Inner half of a robot's wheel gearbox; 60,000 a year. Left and right are the same part, turned half round the vertical.

Datum: wheel axis; x level, y up, z outward from the motor's face. Millimetres.
- Oil-filled bush 5 × 8 × 5 on the axis, z 1 to 6.
- Steel pins 2 × 14 at (14.14, −5.15), (9.68, −17.41), (−3.37, −17.41), starting at z 7.3, 3.8, 0.8. Gears on them: radius 10.35, backs at z 10.3, 6.8, 3.3.
- Output gear on the axis: radius 12.35, to z 18.3.
- Motor at (−16.42, −17.41): 6.15 boss, M2 holes 8 above and below.
- Cover at z 18.8, with 2.3 holes at (−23.9, −3.9), (26.5, 2), (21, −26), (−28.7, −24.5).
- Frame above, underside at y 15.3, with 2.9 holes at x ±16, z 15.3.
- Loads: 40 N on the bush, 22 N at the last pinion's teeth, 0.26 N m reaction. Grease inside, warm motor outside.

Gear centres decide whether this box runs, so every pin and bush seat is formed by the same mould half. Acetal suits it: it tolerates the bush's oil, holds a press fit and stands the motor's warmth.

The outline wraps the shaft positions and leaves about 1 mm round the gears. Side walls are 1.6 mm and the floor 1.8.

Each pin is pressed into a 1.98 mm hole in its own post, 4.1 mm across, which ends 0.15 mm below its gear and so carries it at the right level. The bush sits in a post with 2 mm of wall. The inner 2.8 mm of its seat has no draft, so it grips squarely.

Four ears take 2 mm screws for the cover. Two lugs on top take the frame's 2.6 mm screws. They stand 16 mm either side of the axis, so the case fits either way round, and the drive's 0.26 N m over 32 mm adds only 8 N to the load on each.

The part in FreeCAD (millimetres):

```python
"""Gearcase. Here z is counted from the robot's middle, so the motor's face, the brief's z 0, lies at 44.6."""

import math

import FreeCAD as App
import Part
from FreeCAD import Vector

DRAFT, LEAD_IN = 0.6, 0.3
MODULE = 0.5
PINION_TEETH = 12
GEAR_TEETH = 40
OUTPUT_TEETH = 48
MESH_PLAY = 0.05  # added to each centre distance, so that no mesh binds within the mould's tolerance
STAGE, LAST_STAGE = [MODULE * (PINION_TEETH + count) / 2 + MESH_PLAY for count in (GEAR_TEETH, OUTPUT_TEETH)]
TRAIN_ANGLES = (-20, -110, 180, 180)  # from the axle to each pin in turn, and on to the motor
LEVEL = 3.5
CASE_WALL, CASE_FLOOR, CASE_TOP, CASE_R = 1.6, 46.4, 63.4, 11.4
CASE_BACK = CASE_FLOOR - 1.8
FIRST_LEVEL = CASE_FLOOR + 1.5
CASE_EARS = [(-23.9, -3.9), (26.5, 2), (21, -26), (-28.7, -24.5)]
LUG_Y, LUG_X, LUG_TOP, LUG_W = 16, 59.9, 15.3, 5.4
PIN_D = 2
PIN_SUNK = (3, 3, 2.5)
INNER_BUSH = (5, 8, 5)
BUSH_AT = (45.6, 66.4)
LAND = 2.8
MOTOR_HOLES = 16
BIG_PILOT = 2.05
SMALL_PILOT = 1.58
SMALL_CLEAR = 2.3
SMALL_BOSS = 4.2


def polar(r, degrees):
    return r * math.cos(math.radians(degrees)), r * math.sin(math.radians(degrees))


def drafted(length):
    """How far a drafted wall leans over that length."""
    return abs(length) * math.tan(math.radians(DRAFT))


def posts(spots, tip, root, d):
    """Round bosses, or their cores, of diameter d at the height tip and drafted toward the height root."""
    wide = d + 2 * drafted(tip - root)
    low, high = (wide, d) if root < tip else (d, wide)
    return [Part.makeCone(low / 2, high / 2, abs(tip - root), Vector(x, y, min(tip, root))) for x, y in spots]


def pilots(spots, mouth, end, d):
    """Cored holes of diameter d at the height mouth, drafted toward the height end."""
    return posts(spots, end, mouth, d - 2 * drafted(end - mouth))


def pins(spots, z0, z1, d):
    return [Part.makeCylinder(d / 2, abs(z1 - z0), Vector(x, y, min(z0, z1))) for x, y in spots]


def lead_ins(spots, mouth, way, d, size=LEAD_IN):
    """Chamfers at the height mouth of holes of diameter d, which go in upward (way 1) or downward (-1)."""
    return [
        Part.makeCone(d / 2 + size + 0.1, d / 2 - 0.1, size + 0.2, Vector(x, y, mouth - way * 0.1), Vector(0, 0, way))
        for x, y in spots
    ]


def rectangle(x, y, z, width, length):
    w, h = width / 2, length / 2
    corners = [(-w, -h), (w, -h), (w, h), (-w, h), (-w, -h)]
    return Part.makePolygon([Vector(x + dx, y + dy, z) for dx, dy in corners])


def blocks(spots, tip, root, size):
    """Ribs, pads or pockets of that size at the height tip, drafted toward the height root."""
    grow = drafted(tip - root)
    return [
        Part.makeLoft(
            [rectangle(x, y, tip, *size), rectangle(x, y, root, size[0] + 2 * grow, size[1] + 2 * grow)], True, True
        )
        for x, y in spots
    ]


def turned(points):
    """An outline of (r, z) revolved about z."""
    section = Part.makePolygon([Vector(r, 0, z) for r, z in points + points[:1]])
    return Part.Face(section).revolve(Vector(0, 0, 0), Vector(0, 0, 1), 360)


def moved(spots, by):
    return [(x + by[0], y + by[1]) for x, y in spots]


ORIGIN = [(0, 0)]


def train():
    """The places (x, y) of the third, second and first compound gear and of the motor's pinion."""
    places, x, y = [], 0, 0
    for way, step in zip(TRAIN_ANGLES, (LAST_STAGE, STAGE, STAGE, STAGE)):
        dx, dy = polar(step, way)
        x, y = x + dx, y + dy
        places.append((x, y))
    return places


PINS, MOTOR_AT = train()[:3], train()[3]
LEVELS = [FIRST_LEVEL + LEVEL * k for k in (2, 1, 0)]
PIN_STARTS = [level - sunk for level, sunk in zip(LEVELS, PIN_SUNK)]
MOTOR_SCREWS = moved([(0, -MOTOR_HOLES / 2), (0, MOTOR_HOLES / 2)], MOTOR_AT)


def case_outline(r, z):
    corners = [(-1.5, 2), MOTOR_AT, PINS[1], PINS[0], (1.5, 2), (-1.5, 2)]
    outline = Part.Face(Part.makePolygon([Vector(x, y, 0) for x, y in corners])).makeOffset2D(r).Wires[0]
    return outline.translated(Vector(0, 0, z))


def case_block(r, bottom):
    """The case's outline of radius r at its top, drafted down to the height bottom."""
    low = case_outline(r - drafted(CASE_TOP - bottom), bottom)
    return Part.makeLoft([low, case_outline(r, CASE_TOP)], True, True)


def lug_pilots():
    top = LUG_TOP + 1
    depth = top - LUG_TOP + 7
    return [
        Part.makeCone(BIG_PILOT / 2, BIG_PILOT / 2 - drafted(depth), depth, Vector(x, top, LUG_X), Vector(0, -1, 0))
        for x in (-LUG_Y, LUG_Y)
    ]


case = case_block(CASE_R + CASE_WALL + 0.1, CASE_BACK)
ears = posts(CASE_EARS, CASE_BACK, CASE_TOP, SMALL_BOSS + 0.2)
lugs = blocks([(-LUG_Y, LUG_TOP - 6.55), (LUG_Y, LUG_TOP - 6.55)], 2 * LUG_X - CASE_TOP, CASE_TOP, (LUG_W, 13))
case = case.fuse(ears + lugs).removeSplitter()
case = case.cut(case_block(CASE_R + 0.1, CASE_FLOOR))

seat, mouth, r = BUSH_AT[0], BUSH_AT[0] + INNER_BUSH[2], INNER_BUSH[1] / 2
bosses = posts(ORIGIN, mouth, CASE_FLOOR, 2 * r + 4)
holes = [turned([(0, seat), (r, seat), (r, seat + LAND), (r + 0.04, mouth - 0.4), (r + LEAD_IN, mouth), (0, mouth)])]
for place, level, start in zip(PINS, LEVELS, PIN_STARTS):
    bosses += posts([place], level - 0.15, CASE_FLOOR, 4.1)
    holes += pins([place], start, CASE_TOP, PIN_D - 0.02)
    holes += lead_ins([place], level - 0.15, -1, PIN_D - 0.02)
holes += pins([MOTOR_AT], CASE_BACK, CASE_FLOOR, 6.3)
holes += pins(MOTOR_SCREWS, CASE_BACK, CASE_FLOOR, SMALL_CLEAR)
holes += pilots(CASE_EARS, CASE_TOP, CASE_TOP - 9, SMALL_PILOT)
holes += lug_pilots()
case = case.fuse(bosses).removeSplitter()
for hole in holes:
    case = case.cut(hole)

result = case.removeSplitter()
Part.show(result)
```
